On the foredeck of a survey boat, a tow line's soft shackle, a loop of 8 mm rope, closes through this part and pulls forward with up to 5 kN. The part stands upright on the centreline of a stainless base plate, 330 x 50 x 6 mm. Countersunk bolt heads leave the base free from 56 mm ahead of its middle to 141 mm behind it, and a prop for the guard takes the last 20 mm of that. Two 10 mm guard rods run past, one on each side, with 28 mm clear between them. It lives in salt spray, and ten are made a year.

Salt and a stainless base settle the material: 316, which welds straight to the plate. A flat profile cut from 8 mm sheet does the whole job, and leaves 10 mm to the guard rod on each side, enough for the 8 mm rope.

The foot runs from 40 ahead of the base's middle to 118 behind it, between the bolt heads and short of the prop. It is 158 long, so the pull, 22 above the base, bends it with only 110 N m, or 3 MPa at the foot.

Two slots of 40 x 22 leave room to thread the rope, and give a second place to tie. Their edges have to be smoothed by hand, or they would chafe it. The pull bears on the fore end of a slot. Ahead of the first slot stand 25 mm of steel: sheared on two planes, 5,000 / (2 x 25 x 8) = 12.5 MPa. Above the slots 13 remain, and 11 below. The upper corners are cut off at a slant and all corners rounded by 3, so that a slack line slides off.

The part in build123d (millimetres):

```python
"""Tow hook, drawn lying on its side: x runs aft from the base's middle, y up from the base's top face, z across the boat."""

from build123d import *

TOW_HOOK = 8
TOW_HOOK_OUTLINE = [(-40, 0), (118, 0), (118, 22), (88, 46), (-10, 46), (-40, 20)]


def rounded(points, radius):
    """A polygon with round corners."""
    face = Face(Wire.make_polygon([Vector(*p) for p in points]))
    face = face if face.normal_at().Z > 0 else -face
    return face.fillet_2d(radius, face.vertices()) if radius else face


with BuildPart() as hook:
    with BuildSketch():
        add(rounded(TOW_HOOK_OUTLINE, 3))
        with Locations((8, 22), (68, 22)):
            SlotOverall(40, 22, mode=Mode.SUBTRACT)
    extrude(amount=TOW_HOOK)

result = hook.part
```
